**Shaft of a gimbal motor, with the cables running through it**

- Datum: face of the driven link, z toward the motor, mm.
- Link: 8.02 bore from z 0 to -8.5, then a 13 mm recess, only 1.5 deep in the thinner of the two links that take this shaft. An M3 grub screw points at the axis at z -4.25.
- Stack on the shaft: spacer to 2.5, 688 bearing to 7.5, sleeve to 57, MR128 bearing to 60.5, spacer to 63, rotor hub to 70. All have 8 mm bores.
- An M8 x 0.75 nut, 2.5 thick, closes the stack.
- The rotor's M2.5 grub screw is at z 67.8.
- Through the middle: a 2.5 mm cable, and in one position a slip-ring stem of 4.9 mm.
- Load: 32 N across the axis, 90 mm out from the link's face on the side away from the motor; torque 0.45 N m.
- An encoder magnet surrounds the rotor hub.
- Quantity: 600 a year.

The slip-ring stem sets a 5 mm bore and the bearings set 8 mm outside, which leaves a 1.5 mm wall. At the first bearing the bending stress is 32 x 95 / 42.6 = 71 MPa. Stainless 303 carries that, turns cleanly and is hardly magnetic beside the encoder. The shaft is drilled and turned from bar.

A 12 mm head, 1.5 mm thick, sits in the link's recess. The nut at the other end pulls link, spacers, bearings' inner rings, sleeve and rotor together against it, so the clamping force runs through the stack and not through the balls.

Torque passes by two flats, 3.5 mm from the axis, one under each grub screw. They are short, because each leaves only 1 mm of wall over the bore. The thread starts just inside the rotor hub, so that the nut can close fully, and the shaft ends at 73, half a millimetre beyond it.

The cable bends over the mouths of the bore while the shaft turns, and sharp edges there can cut its sheath, so both are rounded to 0.5 mm. At the thread's end the rounding lies in the half millimetre beyond the nut, so the wall under the nut stays whole.

CAD program (CadQuery, mm):

```python
"""Drive shaft."""

import cadquery as cq

CAN_HUB = 70
AXLE_D, AXLE_BORE, AXLE_GRIP, AXLE_HEAD, AXLE_END, AXLE_FLAT = 8, 5, 8.5, 12, 73, 3.5
AXLE_MOUTH = 0.5  # radius at both mouths of the bore, where the cable bends over them

r = AXLE_D / 2

shaft = (
    cq.Workplane("XZ")
    .polyline([
        (AXLE_BORE / 2, -AXLE_GRIP - 1.5),
        (AXLE_HEAD / 2, -AXLE_GRIP - 1.5),
        (AXLE_HEAD / 2, -AXLE_GRIP),
        (r, -AXLE_GRIP),
        (r, AXLE_END - 0.6),
        (r - 0.6, AXLE_END),
        (AXLE_BORE / 2, AXLE_END),
    ])
    .close()
    .revolve(360, (0, 0, 0), (0, 1, 0))
    .edges(cq.selectors.RadiusNthSelector(0))
    .fillet(AXLE_MOUTH)
)

for z0, z1 in (-7, -1.5), (CAN_HUB - 4, CAN_HUB):
    shaft = shaft.cut(
        cq.Workplane("XY", origin=(-AXLE_D, -AXLE_D, z0))
        .box(AXLE_D - AXLE_FLAT, 2 * AXLE_D, z1 - z0, centered=False)
    )

result = shaft
```
